Design the piece that closes the underside of a tool changer's gripper half, backs up a pressed-in ring and centres the gripper. Heights run down from the coupling face: the 26 mm bore is free from the ring's lower end at 16.5 mm to the body's underside at 24 mm, where the gripper bolts on with a 20 mm pilot up to 1.5 mm high. The ring's end face is open to 23.3 mm across; a boss end 13.6 mm wide comes down to 16 mm, and a 9.8 mm screw head moves on through the middle to 22 mm. Two M3 set screws reach in through the body's wall at 20 mm, from opposite sides. The yearly need is 300.

Little force reaches this plug, since the lock pulls the ring away from it. Aluminium 7075, turned in two set-ups and hard anodised, is enough.

It runs from 16.5 to 23.8 mm, so it stays 0.2 mm inside the body and the gripper seats on the body alone. The outside is 25.97 mm, an easy fit in the bore.

A turned groove, 3.4 mm wide and 24 mm across at its root, takes the set screws. Being a groove, it lets the plug go in at any angle. The gripper's pilot enters a 20 mm recess 1.5 mm deep and still has 0.2 mm above it.

The 13 mm bore clears the moving screw head by 1.6 mm all round. The top is dished 1.5 mm toward the bore, which gives the boss's end more room and leaves a flat rim under the ring.

The part in OpenSCAD (millimetres):

```openscad
// Closing plug. Ring that backs the seat ring and centres the gripper; the cam screw's head dips into its open bore

$fn = 96;

EDGE = 0.3;  // edge break and lead-in
PLAY = 0.03;  // running and locating fits, off the shaft
BALL_D = 6.35;
BALL_LOCKED = 7.65;
BALL_R = BALL_D / 2;
TOOL_H = 24;
RING_D = 26;
RING_BOTTOM = -16.5;
// the seat is hollow like a bearing's race; its slope where a locked ball bears
SEAT_ARC = 6;
SEAT_ANGLE = 45;
SEAT_R = BALL_LOCKED - (SEAT_ARC - BALL_R) * sin(SEAT_ANGLE);  // the centre of its arc
RING_ROOM_D = 2 * (SEAT_R + SEAT_ARC);
PLUG_BOTTOM = 0.2 - TOOL_H;
PLUG_BORE = 13;
PLUG_DISH = 1.5;
PLUG_RECESS_D = 20;  // 20 H8, centres the gripper
PLUG_RECESS_DEPTH = 1.5;
PLUG_GROOVE_D = 24;
PLUG_GROOVE_W = 3.4;
SET_SCREW_Z = -20;

outer = (RING_D - PLAY) / 2;
root = PLUG_GROOVE_D / 2;
recess = PLUG_RECESS_D / 2;
bore = PLUG_BORE / 2;
upper = SET_SCREW_Z + PLUG_GROOVE_W / 2;
lower = SET_SCREW_Z - PLUG_GROOVE_W / 2;
roof = PLUG_BOTTOM + PLUG_RECESS_DEPTH;

// Half section through the axis, from [radius, height] points
module half() {
    polygon([
        [RING_ROOM_D / 2, RING_BOTTOM],
        [outer - EDGE, RING_BOTTOM],
        [outer, RING_BOTTOM - EDGE],
        [outer, upper],
        [root, upper],
        [root, lower],
        [outer, lower],
        [outer, PLUG_BOTTOM + EDGE],
        [outer - EDGE, PLUG_BOTTOM],
        [recess + EDGE, PLUG_BOTTOM],
        [recess, PLUG_BOTTOM + EDGE],
        [recess, roof],
        [bore, roof],
        [bore, RING_BOTTOM - PLUG_DISH],
    ]);
}

module plug() {
    rotate_extrude() half();
}

plug();
```
